On the back of a powered walking exoskeleton, two of these uprights, 80 mm apart, carry harness and electronics on the pelvis beam; each takes up to 74 N m of fore-and-aft bending at 184 mm, falling evenly to nothing at 655 mm, many thousand times. With heights counted from the hip axis, the beam's front face has M6 threads for it at 134 and 184 mm, sheet plates lie on its rear face with M4 screws at 262, 372, 484, 560 and 676 mm, and a belt clamp and harness plate lie on its front face with M4 screws at 226, 250, 394, 545 and 655 mm. Leads up to 5 mm thick run between front and rear plates, the unit is used indoors, and 40 are needed a year.

Repeated bending decides the material. 6061 endures roughly 95 MPa over many cycles and 7075-T6 about 160, so I mill the rail from 7075 flat bar.

The depth is 16 mm throughout, which keeps both faces parallel for the plates and leaves room for the leads. The width follows the bending: 14 mm at the foot, 22 mm from 176 to 250 mm, then a taper to 10 mm at 480 mm and straight on to 684 mm.

- At the upper 6.6 mm bolt hole: 74 N m / (15.4 × 16² / 6 mm³) = 113 MPa.
- At the M4 thread at 484 mm: 27 N m / (6 × 16² / 6 mm³) = 105 MPa.

So the rail works nearly as hard at the taper's end as at the bolt. These are averages across the width that the holes leave. At the holes' edges the stress is about twice as high: 2.0 × 113 = 226 MPa at the bolt and 2.1 × 105 = 220 MPa at the thread. That is more than the 160 MPa, which smooth 7075 endures for hundreds of millions of cycles, but less than the roughly 275 MPa that it endures for 100,000. The rail therefore bears many thousand full bendings, but not endless ones, and must be replaced after 100,000. The ten M4 threads go right through, and take screws from either face without nuts.

The part in CadQuery (millimetres):

```python
"""Spine rail."""

import cadquery as cq

CLEAR = {2: 2.2, 3: 3.4, 4: 4.5, 5: 5.5, 6: 6.6}
RAIL_DEPTH = 16
RAIL_FROM = 120
RAIL_TO = 684
RAIL_BOLTS = (134, 184)
RAIL_WIDTH, RAIL_WIDE, RAIL_FOOT, RAIL_TIP, RAIL_TIP_FROM = 22, (176, 250), 14, 10, 480
LOWER_SCREWS = (262, 372, 484)
UPPER_SCREWS = (560, 676)
HARNESS_SCREWS = (394, 545, 655)
BELT_SCREWS = (226, 250)

RAIL_TAPS = [(0, z) for z in sorted((*LOWER_SCREWS, *UPPER_SCREWS, *BELT_SCREWS, *HARNESS_SCREWS))]

edge = [(RAIL_FOOT / 2, RAIL_FROM), *((RAIL_WIDTH / 2, z) for z in RAIL_WIDE), (RAIL_TIP / 2, RAIL_TIP_FROM), (RAIL_TIP / 2, RAIL_TO)]
rail = (
    cq.Workplane("XY")
    .polyline([*edge, *[(-x, y) for x, y in edge[::-1]]])
    .close()
    .extrude(-RAIL_DEPTH)
    .pushPoints([(0, z) for z in RAIL_BOLTS])
    .hole(CLEAR[6])
    .pushPoints(RAIL_TAPS)
    .hole(4)
)

result = rail
```
